Turning a knob on a damper moves this piece, which throttles a bypass for the oil. The datum is the valve body's mounting face; plus is outward.

- The body has a 3 mm orifice with its edge at -12 mm, then a 7 mm bore up to -5.7 mm. An M10 x 1 thread runs outward from -4.2 mm.
- Four 2.5 mm outlets cross the bore at -10.2 mm.
- A wire clip at +1.8 mm, 9.2 mm inside, keeps the piece from being screwed out.
- The knob has a 6 mm blind bore from +3.3 to +9.8 mm and a radial set screw at +7.1 mm.
- Seven steps of 45° must open the orifice from shut to at least 3 mm².
- Oil at 200 bar below the orifice; 35 bar in the bore, with no leak outward.
- Salt water outside; 20,000 a year.

Seven steps on a 1 mm pitch give only 0.875 mm of lift, so the cone must open quickly. A 60° point, 1.5 to 4 mm across, shuts on the orifice's edge. At full lift its ring gap is 0.875 × sin 30° = 0.44 mm, which opens 3.6 mm².

Behind the point, a 6.9 mm land runs in the bore and carries an O-ring in a groove 2 mm wide. It only has to hold the 35 bar. The 200 bar pushes on the 3 mm orifice with 141 N, little for an M10 thread.

The thread is 4 mm long, from -3.4 to +0.6 mm. It stays clear of the clip at full lift, yet is too wide to pass it. The 5.95 mm shank ends at +9.3 mm, 0.5 mm short of the knob's floor.

Stainless 303 turns cleanly and doesn't rust like plain steel, though salt can pit it. Point, land and thread are turned in one chucking, so the cone meets its seat squarely.

The model, in CadQuery:

```python
"""Needle."""

import math
import cadquery as cq

EDGE = 0.5  # edge break
SMALL_GLAND = 1.2
SMALL_GROOVE = 2
FLANGE_T = 3
ORIFICE_D = 3
ORIFICE_TOP = -12
CHAMBER_D = 7
NEEDLE_M = 10
NEEDLE_THREAD = (-3.4, 0.6)
NEEDLE_ANGLE = 60  # opens 0.5 mm2 a step, 3.6 mm2 in all
NEEDLE_POINT_D, NEEDLE_STEM_D, NEEDLE_LAND, NEEDLE_RING, NEEDLE_END_D = 1.5, 4, -9.7, -7.9, 6
LAND_D = CHAMBER_D - 0.1
SHANK_D = NEEDLE_END_D - 0.05
KNOB_GAP = 0.3
KNOB_BASE = FLANGE_T + KNOB_GAP
KNOB_HOLE_DEPTH = 6.5
NEEDLE_TOP = KNOB_BASE + KNOB_HOLE_DEPTH - 0.5


def barrel(d, z0, z1):
    return cq.Workplane("XY", origin=(0, 0, z0)).circle(d / 2).extrude(z1 - z0)


def groove(root, outer, middle, width):
    return (
        cq.Workplane("XY", origin=(0, 0, middle - width / 2))
        .circle(outer / 2)
        .circle(root / 2)
        .extrude(width)
    )


point, heel = (ORIFICE_TOP + (d - ORIFICE_D) / 2 / math.tan(math.radians(NEEDLE_ANGLE / 2)) for d in (NEEDLE_POINT_D, NEEDLE_STEM_D))

tip = (
    cq.Workplane("XZ")
    .moveTo(0, point)
    .lineTo(NEEDLE_POINT_D / 2, point)
    .lineTo(NEEDLE_STEM_D / 2, heel)
    .lineTo(NEEDLE_STEM_D / 2, NEEDLE_LAND)
    .lineTo(0, NEEDLE_LAND)
    .close()
    .revolve(360, (0, 0, 0), (0, 1, 0))
)
land = barrel(LAND_D, NEEDLE_LAND, NEEDLE_THREAD[0]).cut(
    groove(CHAMBER_D - 2 * SMALL_GLAND, CHAMBER_D, NEEDLE_RING, SMALL_GROOVE)
)
thread = barrel(NEEDLE_M, *NEEDLE_THREAD).edges("%CIRCLE").chamfer(EDGE)
shank = barrel(SHANK_D, NEEDLE_THREAD[1], NEEDLE_TOP).faces(">Z").edges().chamfer(EDGE)

result = tip.union(land).union(thread).union(shank)
```
